In the middle of a servo's gear train, one gear turns freely on a 1.4 mm steel shaft that itself turns slowly with the output (heights in mm from the gear's thrust seat). It is driven at 4 : 1 by a 10-tooth pinion of module 0.23, 3.0 across, and drives a 35-tooth wheel of module 0.245, 9.2 across, at 35 : 11, both on one axis 5.85 away; the driven wheel lies between 1.1 and 3.2, the driving gear's own wheel passes 0.25 under the seat, and the output gear's underside is at 3.45. The case leaves a radius of 4.9, torque is 27 mN·m at stall, which the controller cuts to a third after a second, and a third of that in running, speed reaches 890 rpm in grease, and the plant needs 50,000 a year.

The room between the two neighbouring wheels fixes the heights. The 40-tooth wheel is 0.85 thick, which keeps it 0.25 below the wheel that its own pinion drives. The whole gear is 3.3 high and so has 0.15 of end float under the output gear.

The pinion has 11 teeth of module 0.245. It carries 27 / 1.35 = 20 N at stall, and its teeth are shifted outward so that a 0.46 rim remains round the 1.44 bore. A collar 0.05 above the teeth takes the end thrust.

PA6 is moulded with wheel and pinion in one piece and runs on the steel shaft in grease, without a bush. The wheel's tooth gaps run into the flanks without a corner, which lowers the stress at the roots. It is still high: at stall a wheel tooth takes 27 / 4.6 = 5.9 N, and with one pair carrying and a Lewis factor of about 0.34 its root sees 5.9 / (0.85 × 0.23 × 0.34), about 90 MPa. PA6 yields at 80 dry and 45 damp, so a pair that carried alone would yield before the controller cuts in. The teeth bend onto the next pair instead, as in every nylon-geared servo; shared evenly that is 90 / 2 = 45 MPa, which leaves a damp gear no margin. So the gear doesn't bear stall for good, and stalls of a second are still to be tried on damp gears; it bears the 30 MPa of running, and the controller's cut to a third after a second must stay.

Another wheel passes 0.25 below, so the gate's stub must not project. It sits in a pocket 0.4 deep and 1.3 across, which leaves 0.45 of the wheel.

CAD program (build123d, mm):

```python
"""Gear 2, with z = 0 at its thrust seat. It floats between the seat and the output gear."""

import math
from collections import namedtuple
from build123d import *

run_play = 0.04
free_play = 0.1
end_float = 0.15
deck_z = 13.8  # top of the deck under the gears; this and the gears' heights below are from the case's underside
lead_in = 0.15
centres, motor_centres = 5.85, 5.8
Stage = namedtuple("Stage", "centres module pinion_teeth pinion_shift pinion_d wheel_teeth wheel_shift wheel_d face")
stage_1 = Stage(motor_centres, 0.195, 9, 0.85, 2.38, 51, -1.1, 10.0, 0.55)
stage_2 = Stage(centres, 0.23, 10, 0.72, 3.0, 40, -0.26, 9.62, 0.85)
stage_3 = Stage(centres, 0.245, 11, 0.92, 3.5, 35, 0.06, 9.2, 2.1)
blended_stages = (stage_1, stage_2)  # their wheels' gaps are wide at the foot, and their teeth are loaded most often
pressure_angle, backlash = 20, 0.02  # with the play of the bores, under 2 degrees at the output
tip_room, root_round = 0.07, 0.35  # the round of the roots is in modules
gear_gap, thrust_h = 0.25, 0.05  # overlapping wheels stay apart when a gear lifts by the end float
gate_r = 2.8
gate_room = 0.4
gate_pocket_d = 1.3
gear_1_z = deck_z + free_play
gear_2_z = gear_1_z + stage_1.face + gear_gap
gear_3_z = gear_2_z + stage_2.face + gear_gap
output_z = gear_3_z + stage_3.face + gear_gap
pot_shaft_d = 1.4
on_floor = (Align.CENTER, Align.CENTER, Align.MIN)


def level(z):
    return Plane.XY.offset(z)


def polar(r, angle):
    return r * math.cos(math.radians(angle)), r * math.sin(math.radians(angle))


def root_radius(stage, mate_d):
    return stage.centres - mate_d / 2 - tip_room


def tooth_ring(z, stage, teeth, shift, tip_d, mate_d, thinning, first, arcs, blended=False):
    """Involute teeth at height z, each flank of so many arcs, with round roots that clear the mate's tips; the first tooth points along the angle first.

    Blended roots run into the flanks without a corner, and lie a little deeper.
    """
    alpha = math.radians(pressure_angle)
    base_r, tip_r, root_r = stage.module * teeth / 2 * math.cos(alpha), tip_d / 2, root_radius(stage, mate_d)
    foot_r = root_r + root_round * stage.module
    involute = lambda a: math.tan(a) - a
    at_base = (math.pi / 2 + 2 * shift * math.tan(alpha) - thinning / stage.module) / teeth + involute(alpha)
    half = lambda r: math.degrees(at_base - involute(math.acos(min(base_r / r, 1))))
    start_r = max(base_r, foot_r)
    foot_slope = math.degrees(math.acos(base_r / start_r))
    radii = [start_r + (k / (2 * arcs)) ** 1.3 * (tip_r - start_r) for k in range(2 * arcs + 1)]
    step = 360 / teeth
    with BuildSketch(level(z)) as ring:
        with BuildLine():
            for k in range(teeth):
                mid = first + k * step
                for side in (-1, 1):
                    for n in range(arcs):
                        ThreePointArc(*[polar(r, mid + side * half(r)) for r in radii[2 * n:2 * n + 3]])
                    if foot_r < base_r:
                        Line(polar(foot_r, mid + side * half(foot_r)), polar(base_r, mid + side * half(base_r)))
                ThreePointArc(*[polar(tip_r, mid + side * half(tip_r)) for side in (-1, 0, 1)])
                foot, next_foot = polar(foot_r, mid + half(foot_r)), polar(foot_r, mid + step - half(foot_r))
                if blended:
                    TangentArc(foot, next_foot, tangent=polar(-1, mid + half(foot_r) - foot_slope))
                else:
                    ThreePointArc(foot, polar(root_r, mid + step / 2), next_foot)
        make_face()
    return ring.sketch


def wheel_outline(stage):
    """A stage's wheel, with a gap on +X. It carries the backlash."""
    return tooth_ring(0, stage, stage.wheel_teeth, stage.wheel_shift, stage.wheel_d, stage.pinion_d, backlash, 180 / stage.wheel_teeth, 1, stage in blended_stages)


def pinion_outline(stage, z=0):
    """A stage's pinion, with a tooth on +X."""
    return tooth_ring(z, stage, stage.pinion_teeth, stage.pinion_shift, stage.pinion_d, stage.wheel_d, 0, 0, 2)


wheel_stage = stage_2
pinion_stage = stage_3
height = output_z - end_float - gear_2_z
shaft_d = pot_shaft_d
collar_h = thrust_h
pocket_h = gate_room

face = wheel_stage.face
with BuildPart() as gear:
    extrude(wheel_outline(wheel_stage), amount=face)
    extrude(pinion_outline(pinion_stage, face), amount=height - collar_h - face)
    Cylinder(root_radius(pinion_stage, pinion_stage.wheel_d) - 0.02, height, align=on_floor)
    with Locations(Plane((0, 0, 0), z_dir=(0, 0, -1))):
        CounterSinkHole((shaft_d + run_play) / 2, shaft_d / 2 + lead_in, height, 90)
    # Pocket of the gate
    if pocket_h:
        with BuildSketch(Plane((gate_r, 0, 0))):
            Circle(gate_pocket_d / 2)
        extrude(amount=pocket_h, taper=10, mode=Mode.SUBTRACT)

result = gear.part
```
